Twelve of these go into each motor, 240,000 a year. The part keeps the copper winding off the steel of one stator slot, on a 310 V bus, in a winding that runs hot.

Measured from the motor's axis, the slot begins at radius 23.8 and ends in a flat floor at 32.8. Its sides run along two teeth, each 5.5 wide and 30 degrees apart, and its outer corners have a radius of 0.8. The mouth is 2.4 wide, and the winding needle works through it after this part is in. The stack is 56 long. At each end a plastic saddle overhangs the slot's sides, 2.7 beyond the steel. We want at least 2.5 mm of surface between wire and core at the ends. Every bit of thickness is lost to copper.

Copper space is short, so the insulation should be a film and not a moulding. I use polyester 0.25 thick, cut on a steel-rule die and folded hot to the slot's shape. Its folds have an outside radius of 0.8, like the slot's corners, so it lies flat on the steel.

It is 61 long and stands 2.5 out of the stack at both ends. With the film's own edge that makes 2.75 of surface from wire to core. The saddles lie 0.2 beyond, so they hold the liner endways without pinching it.

The section is open toward the bore. Two lips fold in along the tooth tips and stop 2.7 apart, just wider than the 2.4 mouth. The needle passes without catching an edge, and the tips are covered nearly to their ends. The open mouth itself has to be closed after winding.

The part in CadQuery (millimetres):

```python
"""Slot liner."""

from math import cos, radians, sin
import cadquery as cq

SHEET = 0.5
SHEETS = 112
TEETH = 12
TOOTH_W = 5.5
SLOT_FROM = 23.8
SLOT_TO = 32.8
SLOT_R = 0.8
LINER_T = 0.25
LINER_OUT = 2.5
LINER_LIP = 2.25
STACK = SHEETS * SHEET
TOOTH_STEP = 360 / TEETH
HALF_STEP = radians(TOOTH_STEP / 2)


def off_tooth(along, across):
    """A point of the slot on the +x axis, measured along and across the tooth on its -y side."""
    return (
        along * cos(HALF_STEP) + across * sin(HALF_STEP),
        across * cos(HALF_STEP) - along * sin(HALF_STEP),
    )


def both_sides(*half):
    return [*half, *[(x, -y) for x, y in half[::-1]]]


def slot_corners(inset=0):
    """The winding room of the slot on the +x axis, round from one tooth's tip to the next one's."""
    side = TOOTH_W / 2 + inset
    return both_sides(off_tooth(SLOT_FROM + inset, side), off_tooth((SLOT_TO - inset - side * sin(HALF_STEP)) / cos(HALF_STEP), side))


def liner_corners(inset):
    """The liner's path at some depth from the slot's wall. Its lips end on the teeth's tips, and leave the mouth open for the needle."""
    lip, other_lip = both_sides(off_tooth(SLOT_FROM + inset, TOOTH_W / 2 + LINER_LIP))
    return [lip, *slot_corners(inset), other_lip]


liner = (
    cq.Workplane("XY", origin=(0, 0, -STACK / 2 - LINER_OUT))
    .polyline(liner_corners(0) + liner_corners(LINER_T)[::-1])
    .close()
    .extrude(STACK + 2 * LINER_OUT)
)

# the inner bends go first: the outer ones would cut through a sharp inner corner
for inset in (LINER_T, 0):
    for x, y in slot_corners(inset):
        liner = liner.edges(cq.selectors.NearestToPointSelector((x, y, 0))).fillet(SLOT_R - inset)

result = liner
```
